- Joins a leaning rail to the chassis of a robot. 50 a year, and 50 of the opposite hand.
- Datum: floor under the drive axle; x outward, y rearward.
- Chassis plate top at z 209; four M8 bolts at x 180 and 212, y −61 and −15.
- The rail's wall faces outward at x 235, starts at z 233 and is flat from depth 10 to 100. The rail's front edge, carried on down, meets the floor line at y −154 and leans back 16.5°. Depths count from that edge, square to it.
- M6 studs on the wall: z 252 and 376, depths 25 and 72.
- A tray bar's two M6 screws pass at z 290.5, y ±10. A 12 mm cover post reaches the wall at z 321, depth 55.
- Cables run behind depth 87.
- Load: 220 N down, and a 66 N m fore-and-aft couple when the rail's top is pushed.

An upright wall and a level plate ask for an angle, and one bent sheet makes it without welding. The hard part is the couple: it twists the toe between the bend and the nearest bolts, 25 mm away. With a toe 76 mm wide and 4 mm thick the shear is 3 × 66,000/(76 × 4²) = 163 MPa, which equals about 280 MPa in tension. S235 would yield, so I take S355. In 3 mm sheet the figure would be about 500 MPa, too much even for that.

The upright part follows the rail's lean from depth 12 to 85 mm, clear of the cables, and runs up to z = 395 mm. The two rows of studs are thus 124 mm apart in height, which keeps their forces low.

The tray bar's screws pass through the foot as well and clamp it to the wall. A 16 mm hole lets the cover post through. The bend has an inside radius of 7.5 mm, so the steel doesn't crack. Zinc protects it.

CAD program (build123d, mm):

```python
"""Right foot. X points to the rear, Y up and Z outward; the origin is on the floor under the drive axle, at the brief's x 250."""

import functools
import math
from build123d import *

SIDES = (-1, 1)
CLEAR = {3: 3.4, 4: 4.5, 5: 5.5, 6: 6.6, 8: 9}  # clearance holes
LEAN = 16.5
SIN, COS, TAN = (f(math.radians(LEAN)) for f in (math.sin, math.cos, math.tan))
RAIL_FLOOR_Y = -154  # where the rails' front face would meet the floor
RAIL_DEPTH = 110
RAIL_X = 250
LINER_H = 19
LINER_T = 2
CHANNEL_T = 2
WEB = LINER_T - LINER_H  # the channel's inner face
FOOT_T, FOOT_R, FOOT_TOP, FOOT_SPAN, FOOT_TOE_X = 4, 7.5, 395, (12, 85), 166
STUD_HEIGHTS, STUD_DEPTHS = (252, 376), (25, 72)
COVER_SCREW_HEIGHTS = (321, 461, 680, 895, 1027)
BOSS_D = 12
TRAY_T = 10
TRAY_TOP_T = 2
TRAY_FIRST, TRAY_PITCH, TRAY_COUNT = 310, 236, 3
BAR_H = 15
BAR_DEPTH = 65
BAR_SCREW_PITCH = 20
UPPER_Z = 204
UPPER_T = 5
GIRDER_AT = (196, 3)


def front(z, depth=0):
    """The y of a rail at height z, so deep behind its front face."""
    return RAIL_FLOOR_Y + z * TAN + depth / COS


def grid(pitch, centre=(0, 0)):
    """The four corners of a hole pattern."""
    return [(centre[0] + i * pitch[0] / 2, centre[1] + j * pitch[1] / 2) for i in SIDES for j in SIDES]


TRAY_HEIGHTS = [TRAY_FIRST + k * TRAY_PITCH for k in range(TRAY_COUNT)]
BARS = [(front(z, BAR_DEPTH), z) for z in (top - TRAY_TOP_T - TRAY_T - BAR_H / 2 for top in TRAY_HEIGHTS)]
BAR_HOLES = [(y + side * BAR_SCREW_PITCH / 2, z) for y, z in BARS for side in SIDES]
COVER_HOLES = [(front(z, RAIL_DEPTH / 2), z) for z in COVER_SCREW_HEIGHTS]
STUD_HOLES = [(front(z, depth), z) for z in STUD_HEIGHTS for depth in STUD_DEPTHS]
FOOT_Z = UPPER_Z + UPPER_T
FOOT_KNEE = FOOT_Z + 3 * FOOT_T
FOOT_BOLTS = grid((32, 46), (GIRDER_AT[0], front(FOOT_KNEE, sum(FOOT_SPAN) / 2)))


def seat(at, way):
    """The place of a screw or unit that bears at a point and faces one way."""
    return Plane(origin=at, z_dir=way).location


def outline(*corners):
    """A sketch through corners (x, y) or (x, y, radius)."""
    ends = []
    for k, corner in enumerate(corners):
        here, radius = Vector(*corner[:2]), corner[2] if len(corner) > 2 else 0
        back, on = ((Vector(*corners[j][:2]) - here).normalized() for j in (k - 1, (k + 1) % len(corners)))
        half = math.radians(back.get_angle(on)) / 2
        reach = radius / math.tan(half)
        ends.append((here + back * reach, here + (back + on).normalized() * (radius / math.sin(half) - radius), here + on * reach)
                    if radius else (here,))
    with BuildSketch() as sketch:
        with BuildLine():
            for before, corner in zip(ends[-1:] + ends, ends):
                Line(before[-1], corner[0])
                if len(corner) > 1:
                    ThreePointArc(*corner)
        make_face()
    return sketch.sketch


def shifted(corners, by, closed=True):
    """The corners of a line that runs so far to the left of the given one; rounded corners keep their centres."""
    points, out = [Vector(*c[:2]) for c in corners], []
    for k, corner in enumerate(corners):
        ways = [(points[j % len(points)] - points[j - 1]).normalized() for j in (k, k + 1) if closed or 0 < j < len(points)]
        a, b = (Vector(-way.Y, way.X) for way in (ways[0], ways[-1]))
        moved = points[k] + (a + b) * (by / (1 + a.dot(b)))
        turn = math.copysign(1, ways[0].cross(ways[-1]).Z)
        out.append((moved.X, moved.Y, corner[2] - turn * by if len(corner) > 2 and corner[2] else 0))
    return out


def bent(points, thickness, radius):
    """The section of a bent sheet: it lies to the left of the points, with this radius inside every bend."""
    middle = [(x, y, radius + thickness / 2 if 0 < k < len(points) - 1 else 0)
              for k, (x, y, _) in enumerate(shifted(points, thickness / 2, closed=False))]
    return outline(*shifted(middle, -thickness / 2, closed=False), *shifted(middle, thickness / 2, closed=False)[::-1])


@functools.cache
def make_right_foot():
    face, (near, far) = WEB + CHANNEL_T + FOOT_T, FOOT_SPAN
    with BuildPart() as part:
        with BuildSketch(Plane.YZ.offset(front(FOOT_KNEE, near))):
            add(bent([(FOOT_KNEE, face), (FOOT_Z, face), (FOOT_Z, FOOT_TOE_X - RAIL_X)], FOOT_T, FOOT_R))
        extrude(amount=(far - near) / COS, dir=(1, 0, 0))
        with BuildSketch(Plane.XY.offset(face - FOOT_T)):
            add(outline(*((front(z, depth), z, r)
                          for z, depth, r in ((FOOT_KNEE, near, 0), (FOOT_KNEE, far, 0), (FOOT_TOP, far, 8), (FOOT_TOP, near, 8)))))
        extrude(amount=FOOT_T, dir=(0, 0, 1))
        with Locations(*STUD_HOLES, *BAR_HOLES[:2]):
            Hole(CLEAR[6] / 2)
        with Locations(COVER_HOLES[0]):
            Hole(BOSS_D / 2 + 2)
        with Locations(*[seat((y, FOOT_Z, x - RAIL_X), (0, 1, 0)) for x, y in FOOT_BOLTS]):
            Cylinder(CLEAR[8] / 2, 3 * FOOT_T, mode=Mode.SUBTRACT)
    return part.part


result = make_right_foot()
```
